This fixed half of a friction hinge, two on each console and 600 a year, carries the lid's shaft 9.5 mm above an 11 mm deck. Along the axis from the shaft's collar: a 6.96 mm journal for 11.6 mm, then a stack of 12 mm discs from 12 to 23 mm, then a nut that needs a ring spanner; three M3 screws come up through the deck at 3, 9 and 20 mm, 2.5 mm in front of the axis. A 2.5 mm dowel, 3.5 mm behind and 6.7 below the axis, must stand out into the stack, where 12 mm plates hang on it by ears 5 mm wide. The hinge drags with 1.6 N m; at 135 degrees a flat face on the lid, passing 0.5 mm from the axis and leaning back 45 degrees, must be stopped between 9 and 13 mm out, with 2.9 N m behind it, and the floor lies 12 mm behind the axis when the console stands on its rear. A snap-on cover needs something to grip.

Everything hangs on one small block, so it is steel C45, milled and nickel plated. A lug 12 mm thick holds the journal in a 7 mm bore, and its end face is the first rubbing face of the stack.

Closing the lid tips the base forward over its front edge, 2.7 mm from the screws: 1600 / 2.7 = 590 N, about 200 N for each M3. Steel threads take that in the 3 mm that the screws reach.

The third screw sits in a foot 3.3 mm thick under the stack, 0.2 mm clear of the discs. It covers only the front half, as the plates' ears hang behind, and it ends where the nut begins, to admit the spanner.

The dowel's seat is reamed to 2.48 mm, so the press fit alone holds it. A 5 mm wide tail meets the lid's face out to 11 mm and stays 3.5 mm off the floor. Low ledges along the sides take the cover's barbs.

The part in OpenSCAD (millimetres):

```openscad
/*
Hinge base, drawn about the shaft's axis, with y to the rear and z up.

The shaft's collar meets it at x = 21.5; the stack and the nut lie from there toward -x.
*/

$fn = 96;

WIDE_OPEN = 135;
LID_GAP = 2;
AXIS_UP = 7.5;
AXIS_H = LID_GAP + AXIS_UP;
LUG_X = 9.5;
LUG_T = 12;
TAIL_T = 5;
DISC_R = 6;
BASE_END = -1.5;
BASE_T = 3.3;
SNAP_W = 0.8;
SNAP_H = 1.3;
STOP_OUT = 11;
STOP_OFF = 0.5;
TAIL_BACK = 8.5;  // the stop stays 3.5 off the floor when the console stands on its rear
TAIL_FILLET = 2.5;
FOOT_SCREW = [1.5, -2.5];
LUG_SCREWS = [[12.5, -2.5], [18.5, -2.5]];
JOURNAL = 7;
DOWEL_AT = [3.5, -6.7];
DOWEL_D = 2.5;
DOWEL_IN = 5.5;
DOWEL_SEAT = DOWEL_D - 0.02;  // reamed under size, as its press fit alone retains the dowel
COLLAR_X = LUG_X + LUG_T;
M3_LUG = [3, 2.5, 4.2, 5];
EPS = 0.01;

lean = WIDE_OPEN - 90;

function stop(out) = [
    out * sin(lean) + STOP_OFF * cos(lean),
    out * cos(lean) - STOP_OFF * sin(lean)
];

module slab(x, y, w, d, low, high) {
    translate([x - w / 2, y - d / 2, low])
        cube([w, d, high - low]);
}

// Stands a profile drawn in y and z at x, to extend toward +x.
module along_x(x) {
    translate([x, 0, 0])
        rotate([90, 0, 90])
            children();
}

// Holes that open at z = 0 and go up.
module holes(points, d, depth) {
    for (p = points)
        translate([p.x, p.y, -EPS])
            cylinder(d = d, h = depth + EPS);
}

module lug_profile() {
    circle(r = DISC_R);
    translate([-DISC_R, -AXIS_H])
        square([2 * DISC_R, AXIS_H]);
}

// The flat face on the lid comes to rest on the tail.
module tail_profile() {
    tip = stop(STOP_OUT);
    over = TAIL_BACK - DISC_R;

    // the fillet touches both the stop's face and the disc
    reach = DISC_R + TAIL_FILLET;
    toward = 90 - lean + asin((TAIL_FILLET - STOP_OFF) / reach);
    centre = reach * [cos(toward), sin(toward)];
    from = -lean;
    to = toward - 180;
    steps = 24;
    fillet = [
        for (i = [0 : steps])
            let (a = from + (to - from) * i / steps)
                centre + TAIL_FILLET * [cos(a), sin(a)]
    ];

    polygon(concat(
        [
            stop(0),
            [DISC_R, -AXIS_H],
            [TAIL_BACK, over - AXIS_H],
            [TAIL_BACK, tip.x + tip.y - TAIL_BACK],
            tip
        ],
        fillet
    ));
}

module base() {
    difference() {
        union() {
            along_x(LUG_X)
                linear_extrude(LUG_T)
                    lug_profile();
            along_x(COLLAR_X - TAIL_T)
                linear_extrude(TAIL_T)
                    tail_profile();
            slab((BASE_END + LUG_X) / 2, -DISC_R / 2, LUG_X - BASE_END, DISC_R, -AXIS_H, BASE_T - AXIS_H);
        }

        for (s = [-1, 1])  // ledges for the cover's barbs
            slab(0, s * 2 * DISC_R, 2 * (COLLAR_X + EPS), 2 * (DISC_R + SNAP_W), -AXIS_H - EPS, SNAP_H - AXIS_H);

        along_x(LUG_X) {
            holes([[0, 0]], JOURNAL, LUG_T + EPS);
            holes([DOWEL_AT], DOWEL_SEAT, DOWEL_IN);
            holes([DOWEL_AT], DOWEL_D - 0.15, DOWEL_IN + 0.6);
        }

        translate([0, 0, -AXIS_H]) {
            holes([FOOT_SCREW], 3, BASE_T + EPS);  // M3
            holes(LUG_SCREWS, M3_LUG[0], M3_LUG[2]);
            holes(LUG_SCREWS, M3_LUG[1], M3_LUG[3]);
        }
    }
}

base();
```
